Three weldments have to be bolted together in our switchgear: tank, stand and cabinet. None comes out exact, so every joint is drawn with a 3 mm gap that may turn out anywhere from 1 to 6 mm. I'd like one packing piece that suits both kinds of joint.

- Tank to stand, four joints: two M10 bolts, one 30 mm above the other. The lower bolt is 25 mm from the lower edge of an 80 mm deep rib.
- Stand to cabinet, four joints: one M10 bolt, 20 mm below the upper edge of a 50 mm angle. The other face starts to curve away 26 mm below the bolt. A beam, taller than the angle, stands 35 mm to one side of the bolt, and the pad that everything stands on is 38 mm below it.

Each joint carries about 2 kN, held by the bolts' clamping. Bolt flanges are 21.8 mm across. It should be possible to change the packing without taking the bolts out. The joints are outdoors near the ground. Allow for 960 pieces a year.

To go in over bolts that are already there, the piece has to be a fork. Its slot is 11 mm wide for M10 and open at one end. From the bolt at its closed end it runs 45 mm, so the second bolt, 30 mm away, also sits in it with 15 mm of prong beyond. On the single-bolt joints the same fork lies level, with its closed end toward the beam. It has 20 mm before the beam and would need 50 mm to be drawn straight off, so it comes off upward: slacken the bolt, slide the fork 12 mm toward the beam, turn its closed end up and lift it. Its corners then swing 32 mm and 37 mm from the bolt, clear of the beam and the pad. A new one goes in the reverse way.

The width is 40 mm: 20 mm either side of the bolt, which just reaches the angle's edge and stays off the curved part of the other face. Each prong is 14.5 mm wide and lies under the bolt's flange. Behind the closed end bolt there are 15 mm, inside the rib's 25 mm.

The nominal piece is 3 mm thick, and the same outline is laser-cut from other sheets to cover 1 to 6 mm. Stainless 304 needs no coating, so cut edges do not rust and the piece adds no paint layer that could creep under the clamping. The tank's rib and the cabinet's angle are painted, so the bolts should be retightened once that paint has settled.

The part in OpenSCAD (millimetres):

```openscad
// Shim. Slips over bolts that are already in.

$fn = 96;

SHIM_T = 3;
SHIM_W = 40;
SHIM_ENDS = [-15, 45];

// A rectangle between two values on each axis, with corners of radius r.
module patch(us, vs, r) {
    translate([us[0] + r, vs[0] + r])
        offset(r = r)
            square([us[1] - us[0] - 2 * r, vs[1] - vs[0] - 2 * r]);
}

// A slot between two centres.
module slot(a, b, width) {
    hull() {
        translate(a) circle(d = width);
        translate(b) circle(d = width);
    }
}

linear_extrude(height = SHIM_T)
    difference() {
        patch(SHIM_ENDS, [-SHIM_W / 2, SHIM_W / 2], 4);
        slot([0, 0], [SHIM_ENDS[1], 0], 11);
    }
```
